- Seats the fixed axle of a drive wheel on the frame of a ride-on base and sets the wheel's direction.
- Datum: top of the rails (z = 0), the frame's outer face (y = 0, inboard positive), the axle's vertical plane (x = 0, forward positive).
- Axle: 16 mm, centre at z = 20, reaching to y = 41. Its motor leads leave the inner end and run on inboard.
- Side rail below: y 0 to 30, slot centred at y = 15. Cross rail below: from y = 30 inboard, 30 mm wide, centred on x = 0. Both slots take M6 nuts.
- Behind: the front faces of post and rear rail, at x = -21, are the reference for squareness.
- A clamp plate presses the axle down with 20 kN, through M8 screws at x ±13.5, y 8 and 31.
- Wheel load: 625 N upward at y = -57; drive torque 14 N m.
- 10 a year, indoors.

Wheel alignment is the main demand, so the block takes its position from machined faces and not from screw holes. It is milled from 6061-T6, with seat, outline and holes cut in one set-up, and the saddle after turning it over.

It is 42 mm wide, so its rear face meets the post with the axle on centre. From y = 37 inboard, two lips 3 mm deep straddle the cross rail with 0.2 mm of play.

The block is 70 mm long. The wheel's 625 N tries to lift its outer end about the inner one: 625 × 127 / 55 = 1.44 kN on the outer screw, which an M6 holds easily. Beyond the axle's end, the seat carries on as a channel for the leads.

Three M6 screws stand in line along the seat, in counterbores that go 14 mm down from the block's top. Their heads end 1 mm below the axle. At 19 mm high, the block stops just short of the axle's centre, so the clamp always bears on the axle.

The part in CadQuery (millimetres):

```python
"""Axle block. The outer face lies on y = 0, the underside on z = 0."""

import cadquery as cq

PROFILE = 30
REAR_X = -51
FRAME_Z = 50
RAIL_TOP = FRAME_Z + PROFILE
CLEAR = {3: 3.4, 4: 4.5, 6: 6.6, 8: 9}  # clearance holes
TYRE_R = 100
AXLE_D = 16
BLOCK_W = -2 * (REAR_X + PROFILE)  # its rear face bears on post and rear rail
BLOCK_L, BLOCK_H, BLOCK_FLOOR, BLOCK_BORE_D = 70, 19, 5, 11
SADDLE_W, SADDLE_AT, SADDLE_H = PROFILE + 0.2, 37, 3  # both blocks straddle one cross rail, which holds the axles in line
BLOCK_SCREWS_AT, CLAMP_SCREWS_AT, CLAMP_PITCH = (PROFILE / 2, 39, 61), (8, 31), 27
SIDES = (-1, 1)  # rear, front

saddle = cq.Workplane("XY", origin=(0, SADDLE_AT, -SADDLE_H))
axle = cq.Workplane("XZ", origin=(0, 0, TYRE_R - RAIL_TOP)).circle(AXLE_D / 2).extrude(-BLOCK_L)

block = (
    cq.Workplane("XY")
    .box(BLOCK_W, BLOCK_L, BLOCK_H, centered=(True, False, False))
    .union(saddle.box(BLOCK_W, BLOCK_L - SADDLE_AT, SADDLE_H, centered=(True, False, False)))
    .edges("|Z and (<Y or >Y)")
    .chamfer(1)
    .cut(saddle.box(SADDLE_W, BLOCK_L - SADDLE_AT, SADDLE_H, centered=(True, False, False)))
    .cut(axle)
    .copyWorkplane(cq.Workplane("XY", origin=(0, 0, BLOCK_H)))
    .pushPoints([(0, y) for y in BLOCK_SCREWS_AT])
    .cboreHole(CLEAR[6], BLOCK_BORE_D, BLOCK_H - BLOCK_FLOOR)
    .copyWorkplane(cq.Workplane("XY", origin=(0, 0, BLOCK_H)))
    .pushPoints([(s * CLAMP_PITCH / 2, y) for s in SIDES for y in CLAMP_SCREWS_AT])
    .hole(8)
)

result = block
```
